This part holds one motor of a caged drone and guards its propeller. Polar positions are from the motor axis, with 0 degrees toward the aircraft's body, counted counter-clockwise as seen from below.

Requirements:
- Motor: four M3 screws on a 19 mm circle, at 45 degrees to the 0 degree line. Its shaft end needs an open centre. It may sit on either face.
- Propeller: 88.9 mm radius, in a parallel plane. Air must pass freely.
- Body: M3 screws at radius 96.5, 0 degrees, and at radius 92.5, ±25 degrees.
- Cage standoffs, 5 mm across: M3 at radius 96.5, at 80, 160 and 240 degrees.
- Three motor leads, 6.4 mm wide side by side, run to the body at 0 degrees and are tied down.
- Thrust of 25 N along the axis; knocks against walls.
- The next cage's axis is 221 mm away.
- One face always points down; water and grit must not collect.
- As light as strength allows. 200 a year.

Stiffness and knocks decide the material: 7075-T6, routed from 4 mm plate. It yields near 500 MPa.

A band from 93.5 to 99.5 mm radius clears the blade tips by 4.6 mm. Three spokes join it to the hub. The one toward the body is 6.5 mm wide and solid, because it carries the leads and the shortest load path. Were it to take all 25 N alone, it would see 25 x 93.5 / 17.3 = 135 MPa.

The other two spokes are 6 mm wide. They and the band have channels 4.4 mm wide and 3.2 mm deep, which leave 0.8 mm of wall and roof and save about 24 g. The channels open on the downward face, so they drain. They stop 3.7 mm short of the standoff holes' centres, so every screw seats on solid metal.

Bosses of 5 mm radius carry the two side screws, blended with generous fillets.

The part in build123d (millimetres):

```python
"""Ring. Guard ring and motor arm in one, drawn with its channelled underside up; the root spoke points along +x."""

import math
from build123d import *

RING_OUT, RING_IN, RING_T = 99.5, 93.5, 4
BAND_R = (RING_OUT + RING_IN) / 2
HUB_R, HUB_BORE, SPOKE_W, ROOT_SPOKE_W = 14, 8.5, 6, 6.5
SPOKE_ANGLES = (120, 240)  # of the outer spokes, from the root spoke
LUG_R, LUG_ANGLE, LUG_BOSS = 92.5, 25, 5
STANDOFF_ANGLES = (80, 160, 240)  # from the root spoke; the rings of a cage are mirror images, so the tiers are staggered
CHANNEL_W, CHANNEL_ROOF, CHANNEL_STOP = 4.4, 0.8, 3.5  # in a band the centres of their round ends lie so many degrees short of each seat and spoke
SPOKE_CHANNEL = (24, 84)
M3_HOLE = 3.2
MOTOR_PCD = 19


def polar(r, angle, x=0, y=0):
    return x + r * math.cos(math.radians(angle)), y + r * math.sin(math.radians(angle))


def corners_of(sketch):
    """The vertices at which an open sketch's outline is not smooth."""
    found = []
    for vertex in sketch.vertices():
        ways = [edge.tangent_at(end) for edge in sketch.edges() for end in (0, 1) if (edge.position_at(end) - Vector(vertex)).length < 1e-5]
        if len(ways) == 2 and abs(ways[0].dot(ways[1])) < 0.9999:
            found.append(vertex)
    return found


def bar(a, b, width, mode=Mode.ADD):
    """A round-ended bar or slot between two centres, in the open sketch."""
    SlotCenterPoint((Vector(a) + Vector(b)) / 2, b, width, mode=mode)


def holes(points, d):
    with Locations(*points):
        Circle(d / 2, mode=Mode.SUBTRACT)


def band_channels(lands, x=0):
    """A channel from each solid land of a band to the next, in the open sketch."""
    angles = sorted(set(lands))
    for start, end in zip(angles, angles[1:]):
        with BuildLine(mode=Mode.PRIVATE):
            arc = CenterArc((x, 0), BAND_R, start + CHANNEL_STOP, end - start - 2 * CHANNEL_STOP)
        SlotArc(arc, CHANNEL_W)


lugs = [polar(LUG_R, angle) for angle in (-LUG_ANGLE, LUG_ANGLE)]
with BuildPart() as ring:
    with BuildSketch() as plan:
        Circle(RING_OUT)
        Circle(RING_IN, mode=Mode.SUBTRACT)
        Circle(HUB_R)
        for angle, width in ((0, ROOT_SPOKE_W), *[(angle, SPOKE_W) for angle in SPOKE_ANGLES]):
            with Locations(Rot(0, 0, angle)):
                Rectangle(BAND_R, width, align=(Align.MIN, Align.CENTER))
        with Locations(*lugs):
            Circle(LUG_BOSS)
        fillet([v for v in corners_of(plan) if v.X > 0 and abs(v.Y) > 20], 9)
        fillet(corners_of(plan), 4.5)
        Circle(HUB_BORE / 2, mode=Mode.SUBTRACT)
        holes([polar(MOTOR_PCD / 2, 45 + 90 * k) for k in range(4)], M3_HOLE)
        holes(lugs + [polar(BAND_R, angle) for angle in (0, *STANDOFF_ANGLES)], M3_HOLE)
    extrude(amount=RING_T)
    with BuildSketch(Plane.XY.offset(RING_T)):
        band_channels([LUG_ANGLE, *STANDOFF_ANGLES, *SPOKE_ANGLES, 360 - LUG_ANGLE])
        for angle in SPOKE_ANGLES:
            bar(*[polar(r, angle) for r in SPOKE_CHANNEL], CHANNEL_W)
    extrude(amount=CHANNEL_ROOF - RING_T, mode=Mode.SUBTRACT)

result = ring.part
```
